The release lever of a wheelchair's parking brake swings 18 degrees on this piece, which also has to keep the lever's plate from lifting. Measured from the shim it stands on (5 x 10 mm, 0.1 to 0.3 mm thick), the plate is 3.8 mm thick with a 9 mm bore and is 18 mm wide; below, the bore is countersunk to 10.8 mm across and 0.9 mm deep, so that the plate clears the shim; brake and detent springs press it outward with up to 250 N, an M5 button-head screw with a 9.5 mm head clamps the piece to the brake, and the cover above leaves 9.8 mm for piece and screw head together. It is turned by hand now and then, greased, in damp air, and one goes into each of 10,000 brakes a year.

Screwing down on the plate itself would lock it, so the screw clamps a bush and the plate turns round that.

The body is 8.9 mm across in the 9 mm bore and 3.8 mm long, as thick as the plate. The shim under it lifts the flange a little, so the plate keeps play below while the springs hold it against the flange. A small chamfer at the foot leads the bush into the bore.

The flange is 18 mm across, as wide as the plate, to steady it against tipping. Its ring on the plate has about 190 mm², so 250 N presses with only 1.3 MPa, and grease is enough. At 2.4 mm thick it brings the bush to 6.2 mm, and the 2.75 mm screw head still fits under the cover. The bore is 5.2 mm for the M5 screw.

All of it is round, so it is turned, drilled and parted from free-cutting bar in one chucking, then zinc plated.

CAD program (CadQuery, mm):

```python
"""Pivot bush."""

import cadquery as cq

PIVOT_D, PIVOT_BORE, PIVOT_FLANGE = 9, 5.2, (18, 2.4)
TAB_T = 3.8

PIVOT_OUTLINE = [
    (PIVOT_D / 2 - 0.35, 0),
    (PIVOT_D / 2 - 0.05, 0.3),
    (PIVOT_D / 2 - 0.05, TAB_T),
    (PIVOT_FLANGE[0] / 2, TAB_T),
    (PIVOT_FLANGE[0] / 2, TAB_T + PIVOT_FLANGE[1]),
]
PIVOT_L = PIVOT_OUTLINE[-1][1]

result = (
    cq.Workplane("XZ")
    .polyline([(PIVOT_BORE / 2, 0), *PIVOT_OUTLINE, (PIVOT_BORE / 2, PIVOT_L)])
    .close()
    .revolve(360, (0, 0, 0), (0, 1, 0))
)
```
